This part links a robot's roll drive to its bend drive and houses the bevel gears between them. Origin: the wrist centre. x points forward, y left, in mm.

- Roll flange at x -216: spigot 62 x 4, twelve M10 on a 124 circle, 6 mm dowel.
- Along x: bearings 62 x 16 at -199 to -183 and 55 x 13 at -71 to -58; between them a pinion shaft of 36.
- Bend reducer at y -62: spigot 104 x 4, twelve M8 on 128, 6 mm dowel.
- Bearing cartridge at y 62: 48 across, reaching 28.5 in, four M5 on 58.
- A bevel wheel, 99 across, turns about y.
- A 6 mm gauge pin, which sets the bend drive's zero, enters from below at x 0, y 54.
- The bending housing swings ±135° about y. Between its cheeks it leaves a radius of 80 about y free, and 52 to the left of y 3. Out to 157 from the origin it passes 39.6 above and below the x axis, and 52 to either side; a round boss on it, at y 3 to 46, comes within 36.9 of the x axis at x -68, and from y 46 to 50 it widens to within 23.9. At x -156 the edge of a flange on its front comes within 36.8 of the axis.
- 2.4 kN m at peak; oil-filled, with a drain above and below.
- 150 yearly.

The swinging housing leaves only a slim neck between the two drives, and the neck must also hold a shaft. Ductile iron gives strength and stiffness in that space, and sand casting gives the hollow shape with two crossing cores.

The neck is 88 mm wide and about 70 mm high, so the housing's flat faces pass with 4 mm to spare and the flange on its front with 2 mm. The housing's boss has only 1.4 mm, and there both surfaces are as cast, which can use that up. Before the part is made, the neck must get a milled flat 34.5 mm above and below the axis, from x -82 to -54 and from y 0 to its left edge; that leaves the boss 2.4 mm, and a wall of at least 6 mm. Its bore is 56 mm, which leaves 6 to 7.5 mm of wall above and below. With its rounded corners the section modulus is about 38 cm³, so 2.4 kN m gives some 63 MPa.

To the rear the neck widens into a flange 149 mm across and 14 mm thick. Its front face is milled for the bolt heads. One 62 mm bore, 33 mm deep, takes the bearing, a seal ring behind it and the spigot.

The barrel across the front is 149 mm on the reducer's side and 76 mm on the cartridge's. Inside, the bevel wheel has 3 mm all round. Both dowels stand in slots, so the spigots alone centre. Two M6 drain threads lie opposite each other, since the wrist rolls over.

The part in FreeCAD (millimetres):

```python
"""Wrist body."""

import math
import FreeCAD as App
import Part
from FreeCAD import Vector

ROLL_FACE = -216
NECK_FLANGE = 14
BODY_HALF = 62
CARTRIDGE_CIRCLE = 58
PITCH = {5: 0.8, 8: 1.25}
CLEARANCE = {10: 11}
SEALING_WASHER = (5.2, 7.5, 1)
SLIP = 0.04
SNUG = 0.016
DOWEL_PLAY, DOWEL_FLOAT = 0.04, 1  # across a dowel's slot, and each way along it
CORNER_SEAL = {1.5: 2.05}  # an O-ring's cord, and the chamfer that squeezes it by a fifth at the root of a spigot
X, Y, Z = Vector(1, 0, 0), Vector(0, 1, 0), Vector(0, 0, 1)


def outline(corners, right, up, at):
    """A wire through corners (x, y) or (x, y, radius)."""
    spots = [at + right * c[0] + up * c[1] for c in corners]
    ends = []
    for k, corner in enumerate(corners):
        here = spots[k]
        if len(corner) < 3:
            ends.append((here, here, here))
            continue
        back = (spots[k - 1] - here).normalize()
        on = (spots[(k + 1) % len(spots)] - here).normalize()
        half = back.getAngle(on) / 2
        reach = corner[2] / math.tan(half)
        middle = here + (back + on).normalize() * (corner[2] / math.sin(half) - corner[2])
        ends.append((here + back * reach, middle, here + on * reach))
    edges = []
    for k, (start, middle, end) in enumerate(ends):
        last = ends[k - 1][2]
        if (start - last).Length > 1e-6:
            edges.append(Part.LineSegment(last, start).toShape())
        if len(corners[k]) > 2:
            edges.append(Part.Arc(start, middle, end).toShape())
    return Part.Wire(edges)


def spun(profile, at=Vector(0, 0, 0), along=Z):
    """A profile of (radius, height) revolved about an axis."""
    radial = Y if abs(along.x) > 0.999 else X
    return Part.Face(outline(profile, radial, along, at)).revolve(at, along, 360)


def seat(at, out, d, depth, lead=0):
    """A milled or bored recess with a lead-in."""
    r = d / 2
    mouth = [(r + lead, 0), (r, lead)] if lead else [(r, 0)]
    return spun([(0, 0), *mouth, (r, depth), (0, depth)], at, -out)


def through(at, out, d, depth):
    """A hole from a mouth that looks along out."""
    return Part.makeCylinder(d / 2, depth + 1, at + out, -out)


def blind(at, out, d, depth, drill, drilled):
    """A tapped or reamed hole, with the drill's diameter and how deep that goes."""
    return spun([(0, -1), (d / 2, -1), (d / 2, depth), (drill / 2, depth),
                 (drill / 2, drilled), (0, drilled + 0.3 * drill)], at, -out)


def tapped(at, out, d, length, grip):
    """The blind thread for a screw that clamps grip."""
    depth = length - grip + 2 * PITCH[d]
    return blind(at, out, d, depth, d - PITCH[d], depth + 3 * PITCH[d])


def dowel_slot(at, out, along, d, length):
    """Far from a spigot, a dowel's seat is a slot along the radius: it clocks, and leaves the centring to the spigot."""
    depth, r = length / 2 + 0.5, (d + DOWEL_PLAY) / 2
    across = out.cross(along) * r
    a, b = at + along * DOWEL_FLOAT, at - along * DOWEL_FLOAT
    wire = Part.Wire([
        Part.LineSegment(b - across, a - across).toShape(),
        Part.Arc(a - across, a + along * r, a + across).toShape(),
        Part.LineSegment(a + across, b + across).toShape(),
        Part.Arc(b + across, b - along * r, b - across).toShape(),
    ])
    return Part.Face(wire).extrude(out * -depth)


def circle_on(at, right, up, circle, count, first=0):
    angles = [math.radians(first + 360 * k / count) for k in range(count)]
    return [at + right * (circle / 2 * math.cos(a)) + up * (circle / 2 * math.sin(a)) for a in angles]


BOTH = (1, -1)
NECK_CORED, NECK_BORE = 50, 56
NECK_ROWS = [(-204, 52, 52, 50), (-188, 48, 44, 42), (-174, 45, 38, 36), (-160, 44, 35, 32), (-140, 44, 34, 28), (-100, 44, 35.5, 24), (-10, 44, 35.5, 24)]
PINION_SEATS = (58, 183)
WRIST_DOWEL = (6, 16)


def neck_form():
    loft = Part.makeLoft([outline([(-w, -h, r), (w, -h, r), (w, h, r), (-w, h, r)], Y, Z, X * x)
                          for x, w, h, r in NECK_ROWS], True, True)
    # the last four rows are equally wide: each flank there is one flat face
    rows = NECK_ROWS[3:]
    width = rows[0][1]
    faces = [f for f in loft.Faces if any(abs(abs(v.Y) - width) > 1e-4 for v in f.Vertexes)]
    for hand in BOTH:
        points = [Vector(x, hand * w, h - r) for x, w, h, r in rows]
        points += [Vector(x, hand * w, r - h) for x, w, h, r in reversed(rows)]
        faces.append(Part.Face(Part.makePolygon(points + points[:1])))
    return Part.Solid(Part.Shell(faces))


def wrist_form():
    hub = spun([(0, -BODY_HALF - 3), (74.5, -BODY_HALF - 3), (74.5, -34, 8), (60, -26, 9), (60, -4, 8), (38, 8, 12), (38, BODY_HALF + 3), (0, BODY_HALF + 3)], along=Y)
    form = neck_form().fuse(hub).removeSplitter()
    # the loop where the neck runs into the hub
    root = [e for e in form.Edges if all(-80 < v.X < 0 for v in e.Vertexes)]
    form = form.makeFillet(8, root)
    flange = spun([(0, ROLL_FACE - 3), (74.5, ROLL_FACE - 3), (74.5, ROLL_FACE + NECK_FLANGE + 2, 4), (0, ROLL_FACE + NECK_FLANGE + 2)], along=X)
    return form.fuse(flange).removeSplitter()


def wrist_room():
    neck = spun([(0, -250), (NECK_CORED / 2, -250), (NECK_CORED / 2, -58), (28.5, -55), (28.5, -10), (0, -10)], along=X)
    hub = spun([(0, -90), (49, -90), (49, -54), (52.5, -52), (52.5, -12, 3), (27, -12), (27, 31), (21, 33), (21, 90), (0, 90)], along=Y)
    return neck.fuse(hub).removeSplitter()


NECK_BOLT_FACE = Part.makeCylinder(80, 5, X * (ROLL_FACE + NECK_FLANGE), X).cut(
    Part.makeCylinder(107 / 2, 7, X * (ROLL_FACE + NECK_FLANGE - 1), X))
FLATS = [
    Part.makeCylinder(80, 4, X * ROLL_FACE, -X),
    NECK_BOLT_FACE,
    dowel_slot(Vector(ROLL_FACE, 66, 0), -X, Y, *WRIST_DOWEL),
    dowel_slot(Vector(62, -BODY_HALF, 0), -Y, X, *WRIST_DOWEL),
    Part.makeCylinder(86, 4, Y * -BODY_HALF, -Y),
    Part.makeCylinder(42, 4, Y * BODY_HALF, Y),
]
SEATS = [
    seat(X * ROLL_FACE, -X, 62 + SNUG, -ROLL_FACE - PINION_SEATS[1], CORNER_SEAL[1.5]),
    seat(X * -PINION_SEATS[1], -X, NECK_BORE, PINION_SEATS[1] - 77),
    seat(X * -77, -X, 55 + SLIP, 22),
    seat(Y * -BODY_HALF, -Y, 104, 10, 0.5),
    seat(Y * BODY_HALF, Y, 48, 31, 1),
]

# Each axis has two zero seats, one on either link. A gauge's pins enter both when the arm stands upright and all else is straight
HOLES = [blind(Vector(0, BODY_HALF - 8, -38), -Z, 6, 8, 5.8, 8.5)]
# body ports
HOLES += [through(Vector(0, -17, 60 * hand), Z * hand, 6, 9) for hand in BOTH]
# neck bolts
HOLES += [through(at, -X, CLEARANCE[10], NECK_FLANGE + 1) for at in circle_on(X * ROLL_FACE, Y, Z, 124, 12, 15)]
# J5 carrier bolts
HOLES += [tapped(at, -Y, 8, 100, 80) for at in circle_on(Y * -BODY_HALF, X, Z, 128, 12, 15)]
# cartridge screws
HOLES += [tapped(at, Y, 5, 30, 21 + SEALING_WASHER[2]) for at in circle_on(Y * BODY_HALF, X, Z, CARTRIDGE_CIRCLE, 4, 45)]

body = wrist_form().cut(wrist_room())
for tools in (FLATS, SEATS, HOLES):
    body = body.cut(tools)

result = body.removeSplitter()
Part.show(result)
```
